Please design the panel that closes the front and top of a benchtop spin coater and carries its controls. In millimetres, x runs from the centreline, y from the front, z from the underside.

Its outside is 200 wide: upright to z=63, then a 30° slope, then level at z=95 back to y=300. It rests on 10 mm flanges with M3 threads: top x=±95, y=65.5/177.5/289.5; front x=±95, z=5/55.5, and x=0, z=5.

A fixed bowl, 183 outside, passes through the top at x=0, y=198; the top flanges are cut back round it to a diameter of 184.5. Its 187 rim hangs 2 above the panel, and sealant fills the gap.

Distances up the slope from its lower edge: display picture 57.6 x 43.2 at x=-5.3, 30.6 up; encoder bush 7 at x=41, 36 up; buttons 6.3 at x=41, 23 and 14.3 up; board standoffs, M3, x=±55.5, 7.25 and 53.95 up.

Expect acetone spills. We build 150 a year; keep it under 0.45 kg.

One laser-cut sheet of DC01 steel with two bends, 60° and 30°, makes front, slope and top without a seam where spills could enter. The sides stay open because the panel lies flat on the flanges below and needs no skirts.

After the openings are cut, about 0.045 m² remains. At 1 mm that is 0.045 x 7.85 = 0.35 kg; 1.5 mm would weigh 0.53 kg and break the limit.

The bowl's opening is 184.5 mm. That leaves 0.75 mm round the bowl's wall, while the rim still overlaps the edge by 1.25 mm, so the sealant has metal above and below it. Beside the bowl only 7.75 mm of sheet is left on each side, and the flange underneath supports that strip.

The window is 58 x 44 mm, just larger than the picture. The encoder gets a 7.6 mm hole and the buttons 7 mm, so neither rubs on the steel. Screw holes are 3.4 mm. Acetone softens common paint, so the steel gets a two-part epoxy paint, fully cured.

Left bare, the openings would let acetone that runs down the slope through to the live control board: 0.3 mm stands open round the encoder's bush, 0.35 mm round each button, and the whole window. So they are sealed from behind before the panel is fitted. The window gets a frame of closed-cell EPDM foam, 2 mm thick, 59 x 45 mm inside and 64 x 50 mm outside. The display's designer is asked to hold the glass 1.3 mm behind the panel, which squeezes the foam by 35%.

The controls get a 0.5 mm EPDM sheet, 20 x 40 mm, centred on x=41 and reaching from 4 to 44 mm up the slope, with a 6.5 mm hole that grips the bush and 6 mm holes that grip the buttons. It is cleaned, primed and bonded behind the panel with double-sided butyl tape, as EPDM roofing is, because epoxy peels off EPDM and acetone softens common tape; no tape goes within 3 mm of the button holes, so that the sheet gives when a button is pressed.

The part in OpenSCAD (millimetres):

```openscad
// Cover.

$fn = 96;
eps = 0.01;

function corners(wide, deep, x = 0, y = 0) =
    [for (j = [-1, 1], i = [-1, 1]) [x + i * wide / 2, y + j * deep / 2]];

M3_CLEAR = 3.4;
CASE_W = 200;
CASE_D = 300;
CASE_H = 95;
FRONT_H = 63;
SLOPE = 30;
SLOPE_RUN = (CASE_H - FRONT_H) / tan(SLOPE);
SHEET = 1;
BEND_R = 0.8;
SCREW_INSET = 5;
SCREW_X = CASE_W / 2 - SCREW_INSET;
TOP_SCREW_Y = 65.5;
TOP_SCREW_PITCH = 112;
FRONT_SCREW_H = 55.5;
TOP_SCREWS = [for (side = [-1, 1], k = [0:2]) [side * SCREW_X, TOP_SCREW_Y + k * TOP_SCREW_PITCH]];
FRONT_SCREWS = [
    for (side = [-1, 0, 1]) [side * SCREW_X, SCREW_INSET],
    for (side = [-1, 1]) [side * SCREW_X, FRONT_SCREW_H]
];
AXIS_Y = 198;
BOWL_OPENING = 184.5;  // in the cover, where the rim overlaps it, and in the top flanges
PANEL_MID = 30.6;
PANEL_SCREWS = corners(111, 46.7, 0, PANEL_MID);
WINDOW_W = 58;  // a foam frame behind the window seals it against the display
WINDOW_H = 44;
WINDOW_X = -5.3;
CONTROLS_X = 41;
ENCODER_AT = [CONTROLS_X, 36];
BUTTONS = [[CONTROLS_X, 23], [CONTROLS_X, 14.3]];
ENCODER_HOLE = 7.6;  // a rubber sheet behind the panel seals encoder and buttons
BUTTON_HOLE = 7;

// Centres the bends: the case's side view, drawn in by the outside bend radius.
// It runs on past the back and the bottom, where the sheet is cut off square.
module bend_core() {
    past = 10;
    offset(delta = -(BEND_R + SHEET))
        polygon([
            [CASE_D + past, CASE_H],
            [SLOPE_RUN, CASE_H],
            [0, FRONT_H],
            [0, -past],
            [CASE_D + past, -past]
        ]);
}

// Section of bent sheet: the metal lies inside the case's outline.
module strip() {
    intersection() {
        difference() {
            offset(r = BEND_R + SHEET) bend_core();
            offset(r = BEND_R) bend_core();
        }
        translate([-1, 0]) square([CASE_D + 1, CASE_H + 1]);
    }
}

// Cutter through a sheet whose outer face is at z = 0.
module through_sheet() {
    translate([0, 0, -SHEET - eps])
        linear_extrude(SHEET + 2 * eps) children();
}

module holes(places, diameter) {
    for (p = places) translate(p) circle(d = diameter);
}

module cover() {
    difference() {
        rotate([90, 0, 90])
            linear_extrude(CASE_W, center = true) strip();

        // top
        translate([0, 0, CASE_H]) through_sheet() {
            translate([0, AXIS_Y]) circle(d = BOWL_OPENING, $fn = 360);
            holes(TOP_SCREWS, M3_CLEAR);
        }

        // slope
        translate([0, 0, FRONT_H]) rotate([SLOPE, 0, 0]) through_sheet() {
            translate([WINDOW_X, PANEL_MID]) square([WINDOW_W, WINDOW_H], center = true);
            holes([ENCODER_AT], ENCODER_HOLE);
            holes(BUTTONS, BUTTON_HOLE);
            holes(PANEL_SCREWS, M3_CLEAR);
        }

        // front
        rotate([90, 0, 0]) through_sheet()
            holes(FRONT_SCREWS, M3_CLEAR);
    }
}

cover();
```
